Large joints of a robot arm have a narrow gap between two pieces, some of them turning. An elastic band has to close it.

- Seat: a cylinder of 159 mm diameter, with twelve countersunk M5 screws flush in it.
- On one side the seat ends at a fixed shoulder. On the other lies a loose PTFE ring, 1.5 mm thick, against the neighbour's face. Shoulder and face are 15 mm apart.
- The band must press the PTFE ring on that face with 50 to 80 N, to seal without much drag.
- It must stay on its seat by itself, and come off by hand to reach the screws.
- It goes on over a housing of 165 mm diameter and may stand 1.5 mm above it.
- Dust, splashes, some weld spatter.
- 900 a year.

Spatter and repeated stretching point to silicone, and 900 a year pay for a simple press mould.

The bore is moulded at 155.7 mm, 2 % under the seat, so the band grips without adhesive. To pass over the housing it stretches by 6 %, which a hand can do.

Between shoulder and PTFE ring there are 13.5 mm. The band is moulded 14 mm wide; stretching on the seat takes about 0.15 mm of that, so 0.35 mm or 2.5 % of squeeze remains. With a soft silicone of about 1 MPa and a section of some 2,100 mm² round the ring, that gives about 53 N, at the lower end of the range asked for.

The outside is moulded at 164 mm. On its seat the band stands about 1 mm over the housing, and its outer edges are rounded by 0.5 mm. A plain section covers the screw heads and has no lip that could wear.

The part in build123d (millimetres):

```python
"""Shoulder seam ring."""

from dataclasses import dataclass
from functools import cache
from build123d import *

SEAM_GAP = 0.6  # under the slide ring
SLIDE_T = 1.5
RING_SQUEEZE = 0.5
RING_STRETCH = 0.021  # the seam rings are moulded so much under their seats
INPUT_GRIP = 4  # of the input screws in the wave generator
RING_WEB = 1.5
AIR_GAP = 0.5
NUT_H = 3
COLLAR_T = 1
OUTPUT_RING_HUB = 3
BOARD_T = 1.6
ARM_BUS = "Mini-Fit 2x5"
SHORT_POST = 5


@dataclass(frozen=True)
class Reducer:
    """Hollow strain wave unit of the high-torque series, with its crossed roller bearing and seals."""
    size: int
    ratio: int
    flange_d: float
    flange_t: float
    flange_circle: float
    body_d: float
    depth: float
    output_z: float
    length: float
    bore: float
    shaft_d: float
    output_d: float
    output_circle: float
    output_screws: int
    screw: int
    input_d: float
    input_circle: float
    input_screw: int
    torque: int
    grams: tuple


@dataclass(frozen=True)
class Motor:
    """Frameless 48 V torque motor."""
    d: float
    stack: float
    winding: float
    gap_d: float
    bore: float
    rim: float
    slots: int
    torque: float
    rpm: int
    amps: float
    wire: str
    grams: tuple


@dataclass(frozen=True)
class Brake:
    """Slim spring-applied brake; its disc floats on a splined steel hub, which is keyed to the shaft."""
    d: float
    height: float
    torque: float
    key: tuple  # DIN 6885 A: width and height, length, depth in the shaft
    grams: tuple


@dataclass(frozen=True)
class Board:
    """Drive board: half sizes, posts and the places of its sockets."""
    name: str
    half_x: float
    half_y: float
    half_diagonal: float
    post_x: float
    post_y: float
    bus_x: float
    bus_y: float
    motor_x: float
    hole: float
    sockets: tuple  # of the bus, toward the hollow shaft and the side port


@dataclass(frozen=True)
class JointSize:
    """A joint in its own frame: z runs from the middle of the output's seam ring to the cap, x to the side port."""
    name: str
    d: float
    port_z: float
    port_x: float
    blend: float
    rim_z: float
    slant: float
    crown: float
    crown_r: float
    ring_w: float
    ring_t: float
    cap_wall: float
    cap_screw: float
    cap_screws: int
    cap_circle: float
    cap_screw_lengths: tuple
    spigot_d: float
    throat_d: float
    seam_screws: int
    screw_lengths: tuple  # seam, output, reducer flange, brake, input
    output_face: float
    ledge: float
    barrel_d: float
    bearing: tuple  # name, bore, outside, width
    tail_bearing: tuple
    tube_d: float
    tube_bore: float
    post: float
    reducer: Reducer
    motor: Motor
    brake: Brake
    board: Board
    rated: int
    peak: int
    speed: int

    port_d = property(lambda j: j.d - 2)
    face = property(lambda j: j.ring_w / 2)
    lip = property(lambda j: j.face - SEAM_GAP)
    ring_d = property(lambda j: j.d - 1)
    ring_seat = property(lambda j: j.ring_d - 2 * j.ring_t)
    ring_bore = property(lambda j: round(j.ring_seat * (1 - RING_STRETCH), 1))
    screw = property(lambda j: j.reducer.screw)
    dowel_r = property(lambda j: j.spigot_d / 2 - j.screw - 0.5)
    seat = property(lambda j: j.output_face + j.reducer.output_z)
    input_end = property(lambda j: j.output_face - 1 + j.reducer.length)
    input_heads = property(lambda j: j.input_end + j.screw_lengths[4] - INPUT_GRIP)
    rotor_z = property(lambda j: j.input_end + 1)
    stack_z = property(lambda j: j.rotor_z + 2)
    stack_end = property(lambda j: j.stack_z + j.motor.stack)
    wall_z = property(lambda j: j.stack_end + j.motor.winding + 1.5)
    deck = property(lambda j: j.wall_z + j.bearing[3] + 2)
    encoder_z = property(lambda j: j.deck + j.brake.height)
    journal = property(lambda j: j.bearing[1])
    hub_z = property(lambda j: j.wall_z + j.bearing[3])
    spline_d = property(lambda j: j.bearing[2] - 3.5)
    nut_z = property(lambda j: j.encoder_z + AIR_GAP + RING_WEB)
    nut_d = property(lambda j: j.journal + 8)
    shaft_end = property(lambda j: j.nut_z + NUT_H)
    collar_top = property(lambda j: j.shaft_end + AIR_GAP + COLLAR_T)
    lid_z = property(lambda j: j.collar_top + OUTPUT_RING_HUB)
    reader_d = property(lambda j: j.journal + 24)
    reader_top = property(lambda j: j.lid_z + j.tail_bearing[3] + 1)
    board_z = property(lambda j: j.deck + j.post)
    wire_plate_z = property(lambda j: j.board_z + BOARD_T + SHORT_POST)


LARGE_BOARD = Board("Arm drive board", 44, 50, 50, 17, 41.5, -20.5, 20, -26, 21, (ARM_BUS, ARM_BUS))
SHOULDER = JointSize(
    "Shoulder", d=165, port_z=99, port_x=91, blend=3, rim_z=162, slant=14, crown=193, crown_r=8, ring_w=15, ring_t=2.5,
    cap_wall=2.8, cap_screw=4, cap_screws=6, cap_circle=134, cap_screw_lengths=(20, 35, 50),
    spigot_d=146, throat_d=112, seam_screws=12, screw_lengths=(16, 16, 20, 25, 10),
    output_face=1, ledge=15, barrel_d=126, bearing=("6806", 30, 42, 7), tail_bearing=("6705", 25, 32, 4), tube_d=24, tube_bore=21.2, post=38,
    reducer=Reducer(32, 120, 147, 11, 132, 115, 32.5, 25, 65.5, 36, 44, 97, 84, 16, 5, 54, 45, 4, 178, (3060, 900, 400)),
    motor=Motor(115, 25, 6.5, 87, 72, 2.8, 24, 4.3, 2400, 22, "AWG14 silicone", (549, 372, 367)),
    brake=Brake(82, 17, 4.5, (3, 12, 1.8), (400, 45, 46)), board=LARGE_BOARD, rated=281, peak=459, speed=120)


def outline(points, plane=Plane.XY):
    """A closed sketch through (x, y) or (x, y, corner radius)."""
    with BuildSketch(plane) as sketch:
        Polygon(*[p[:2] for p in points], align=None)
        for x, y, r in (p for p in points if len(p) == 3):
            fillet(sketch.vertices().sort_by_distance((x, y, 0))[0], r)
    return sketch.sketch


def half_section(points):
    """The sketch of a turned shape, through (diameter, z) or (diameter, z, corner radius)."""
    return outline([(d / 2, *rest) for d, *rest in points], Plane.XZ)


@cache
def make_seam_ring(j):
    """Elastic band, one width for each joint size. It is drawn as moulded; stretched on its seat, it stands up to 1 mm over the housing"""
    end = j.face - SLIDE_T + RING_SQUEEZE
    with BuildPart() as ring:
        revolve(half_section([(j.ring_bore, -j.face), (j.ring_d, -j.face, 0.5), (j.ring_d, end, 0.5), (j.ring_bore, end)]), Axis.Z)
    return ring.part


result = make_seam_ring(SHOULDER)
```
